- Holds a right-angle gearbox on a carriage plate so that its pinion meshes with a rack. Needed: 120 a year.
- Datum: the pinion's axis and the gearbox's mounting face.
- Gearbox: 72 mm pilot, flange 88 × 148 mm, M8 screws at ±33 mm toward and from the plate and ±60 mm in height. The pinion, 69.7 mm over its teeth, must come out with the gearbox.
- Carriage plate: face 45.2 mm from the axis, with M12 threads at ±46 mm and 12 mm dowel holes at ±29 mm in height, 14 mm from the mounting face. Shims of about 2 mm set the backlash.
- Oiling pinion: M8 stud 12.7 mm from the axis, away from the plate, 60 mm up, on a seat 28 mm from the mounting face that looks away from the gearbox.
- Pointer: two M5 screws at ±23 mm in height, 11 mm from the mounting face, on a seat 46.8 mm from the axis, away from the plate.
- Peak tooth force 8.95 kN, vertical; as the teeth are helical, 3.17 kN of thrust along the axis, either way, and 3.46 kN toward the plate come with it. All act 31.8 mm from the axis, away from the plate, and 48.5 mm from the mounting face.
- Oil and coolant mist.

The pinion must leave with the gearbox, so the pilot bore goes right through at 72 mm and clears the teeth by about 1 mm all round. The gearbox can be changed while the cheek and its backlash setting stay in place.

Between the pointer's seat and the shims the block is 90 mm deep. It is 148 mm high, like the flange, and 28 mm thick, which puts the M12 holes in mid-thickness. Those holes run through the full 90 mm, so long screws clamp the cheek from the open side.

The tooth force acts 75 mm from the foot: 8.95 × 75/92 = 7.3 kN on an M12 screw. The thrust and the push toward the plate tilt the foot over its long edge, 14 mm from the screws and 20.5 mm from the push: (3.17 × 75 + 3.46 × 20.5)/(2 × 14) = 11.0 kN more on each. Together that is 18.3 kN, about half the preload of an M12 screw of class 8.8, some 40 kN. Two dowels pressed into the foot take the vertical force, 4.5 kN each, its twist, 8.95 × 34.5/58 = 5.3 kN each, and the thrust, 1.6 kN each. On one dowel twist and thrust add up to 6.9 kN: with the vertical force 8.2 kN, or about 73 MPa in shear.

It is milled from 6061 plate and drilled through its edges. The tightest place is 2.6 mm of metal between the pointer screws' holes and the bore.

The model, in CadQuery:

```python
"""Gearbox cheek. About the pinion's axis; +x is toward the carriage plate, and two shims under that edge set the backlash.
The pinion passes through the pilot bore, so the gearbox comes off while the cheek stays.
Height is +y; z runs along the axis, from the gearbox's mounting face into the cheek."""

import math
import cadquery as cq

BOTH = (-1, 1)
PITCH = {3: 0.5, 4: 0.7, 5: 0.8, 6: 1, 8: 1.25, 10: 1.5, 12: 1.75, 16: 2}
CLEAR = {3: 3.4, 4: 4.5, 5: 5.5, 6: 6.6, 8: 9, 10: 11, 12: 13.5, 16: 17.5}
DOWEL_D = 12
REAM_STEP = 0.03
DOWEL_TIGHT = DOWEL_D - REAM_STEP
LEAD_IN = 0.4
SEAT_Y = -474
GUIDE_H = 45
MODULE = 3
TOOTH_PITCH = 10
RACK_H = 29
RACK_LINE = RACK_H - MODULE
PINION_TEETH = 20
FELT_TEETH = 12
PINION_R, FELT_R = (teeth * TOOTH_PITCH / math.tau for teeth in (PINION_TEETH, FELT_TEETH))
ARM_Y = -697
PLATE_T = 33
BLOCK_STEP = 3
PLATE_BACK = SEAT_Y - GUIDE_H + BLOCK_STEP - ARM_Y
PLATE_FRONT = PLATE_BACK - PLATE_T
CHEEK_X, CHEEK_T, CHEEK_FRONT, CHEEK_HALF, CHEEK_SCREW_Z, PILOT_D = -100, 28, 56, 74, 46, 72
CHEEK_DOWEL_Z = 29
CHEEK_DOWEL_IN = 10
SHIM_T = 2
POINTER_X, POINTER_Z = -89, 23
Z_BOX_BOLTS, Z_FELT_Z = [(a * 33, b * 60) for a in BOTH for b in BOTH], 60
ARM_D = 90
Z_PINION_Y, Z_FELT_Y = ARM_D / 2 + RACK_LINE + PINION_R, ARM_D / 2 + RACK_LINE + FELT_R


def holes(body, face, points, d, depth):
    return body.copyWorkplane(face).pushPoints(points).hole(d, depth)


def blind_threads(body, face, points, d, depth):
    body = holes(body, face, points, d, depth)
    return holes(body, face, points, round(d - PITCH[d] + 0.01, 1), depth + 3 * PITCH[d])


front, foot, felt = CHEEK_FRONT - Z_PINION_Y, PLATE_FRONT - SHIM_T - Z_PINION_Y, Z_FELT_Y - Z_PINION_Y

# Drilling faces, each with its normal out of the cheek
back_face = cq.Workplane("XY", origin=(0, 0, CHEEK_T))
foot_face = cq.Workplane("YZ", origin=(foot, 0, CHEEK_T / 2))
front_face = cq.Workplane(cq.Plane(origin=(front, 0, POINTER_X - CHEEK_X), xDir=(0, 1, 0), normal=(-1, 0, 0)))

cheek = (
    cq.Workplane("XY", origin=((front + foot) / 2, 0, 0))
    .rect(foot - front, 2 * CHEEK_HALF)
    .extrude(CHEEK_T)
    .edges("|Z")
    .fillet(3)
)
cheek = holes(cheek, back_face, [(0, 0)], PILOT_D, CHEEK_T)
cheek = cheek.faces("<Z").edges(cq.selectors.RadiusNthSelector(-1)).chamfer(LEAD_IN)
cheek = holes(cheek, back_face, Z_BOX_BOLTS, 8, CHEEK_T)
cheek = blind_threads(cheek, back_face, [(felt, Z_FELT_Z)], 8, 14)
cheek = holes(cheek, foot_face, [(side * CHEEK_SCREW_Z, 0) for side in BOTH], CLEAR[12], foot - front)
cheek = blind_threads(cheek, front_face, [(side * POINTER_Z, 0) for side in BOTH], 5, 12)
cheek = holes(cheek, foot_face, [(side * CHEEK_DOWEL_Z, 0) for side in BOTH], DOWEL_TIGHT, CHEEK_DOWEL_IN + 2)

result = cheek
```
